Two of these carry the shelves of a ward delivery cart, and one drawing should serve left and right. From the lower edge, three horizontal boards have their undersides at 5, 308 and 537 mm. Each board ends in a tongue 7.5 mm thick, 200 mm long and 3 mm proud, flush with its underside and centred in the cart's 250 mm depth. Wood screws, 2.5 mm with 5 mm heads, enter each board at mid-depth and 85 mm either side, at 9.5, 312.5 and 541.5 mm up. Others enter the front and back walls 120.5 mm from mid-depth, 28 and 58 mm up, and a lid ledge 70 mm from mid-depth, 70 mm up. Any shelf may carry 30 N, shared by both sides. The top shelf's surface is at 546 mm, and goods on it need a rim at least 30 mm high. Wiped daily; 20 a year.

With at most 30 N on a shelf, stiffness and joints matter more than strength. I choose 9 mm plywood, routed and painted, 584 x 250 mm. That height leaves a 38 mm rim beside the top shelf.

Each tongue gets a stopped groove 7.7 mm wide, 210 mm long and 3.3 mm deep: 0.2 mm of room in thickness, 5 mm at each end and 0.3 mm at the bottom for glue. The grooves stop 20 mm short of the edges, so no groove shows at front or back, and 5.7 mm of board remains behind them. A shelf's tongue rests on its groove's lower edge. The floor's groove is set so that its upper edge bears on the tongue, since there the panel's weight presses down on the floor. A 0.5 mm chamfer guides the tongues in.

Fifteen 2.7 mm holes are countersunk from outside. Everything is symmetrical about mid-depth, so the panel fits either side.

The part in build123d (millimetres):

```python
"""Side panel. Lies with its inner face up and its height along x; it is the same on both sides."""

from build123d import *

ply = 9
body_d = 250
body_h = 584
body_z = 224
box_h = 88
shelf_pitch = 229
floor_lift = 5  # the floor is housed above the lower edge of the walls
floor_z = body_z + floor_lift
floor_top = floor_z + ply
lid_top = body_z + box_h
lid_z = lid_top - ply
shelf_tops = [lid_top + shelf_pitch, lid_top + 2 * shelf_pitch]
tongue, tongue_l, tongue_t, router_r = 3, 200, 7.5, 2.5  # stopped housings; the tongues are cut to thickness, whatever the sheet's
housing_w, housing_l, housing_deep, housing_lead = tongue_t + 0.2, tongue_l + 10, tongue + 0.3, 0.5
wood_hole = 2.7
wood_sink = 5
shelf_screws = (-85, 0, 85)  # from the middle of the depth
wall_screws = (28, 58)  # above the lower edge of the sides
cleat_screws = (-70, 70)
cleat_h = 18
sides = (-1, 1)
housings = [floor_lift + tongue_t - housing_w / 2, *(top - body_z - ply + housing_w / 2 for top in shelf_tops)]
side_screws = [
    *((top - body_z - ply / 2, y) for top in (floor_top, *shelf_tops) for y in shelf_screws),
    *((h, e * (body_d - ply) / 2) for e in sides for h in wall_screws),
    *((lid_z - body_z - cleat_h / 2, y) for y in cleat_screws),
]


def outline(points):
    """A sketch through corners (x, y, radius)."""
    with BuildSketch() as plan:
        Polygon(*[p[:2] for p in points], align=None)
        for x, y, r in points:
            if r:
                fillet(plan.vertices().sort_by_distance((x, y, 0))[0], r)
    return plan.sketch


def housing(at, length, width):
    """Sinks a stopped housing with a lead-in into the upper face of the board being built."""
    with BuildSketch(Plane((*at, ply))) as groove:
        RectangleRounded(length, width, router_r)
    extrude(groove.sketch, amount=-housing_deep, mode=Mode.SUBTRACT)
    with BuildSketch(Plane((*at, ply))) as mouth:
        RectangleRounded(length + 2 * housing_lead, width + 2 * housing_lead, router_r + housing_lead)
    extrude(mouth.sketch, amount=-housing_lead, taper=45, mode=Mode.SUBTRACT)


side_outline = [(body_h, -body_d / 2, 0), (body_h, body_d / 2, 0), (0, body_d / 2, 0), (0, -body_d / 2, 0)]

with BuildPart() as part:
    extrude(outline(side_outline), amount=ply)
    for h in housings:
        housing((h, 0), housing_w, housing_l)
    with Locations(*[Plane((h, y, 0), z_dir=(0, 0, -1)) for h, y in side_screws]):
        CounterSinkHole(wood_hole / 2, wood_sink / 2, ply, 90)

result = part.part
```
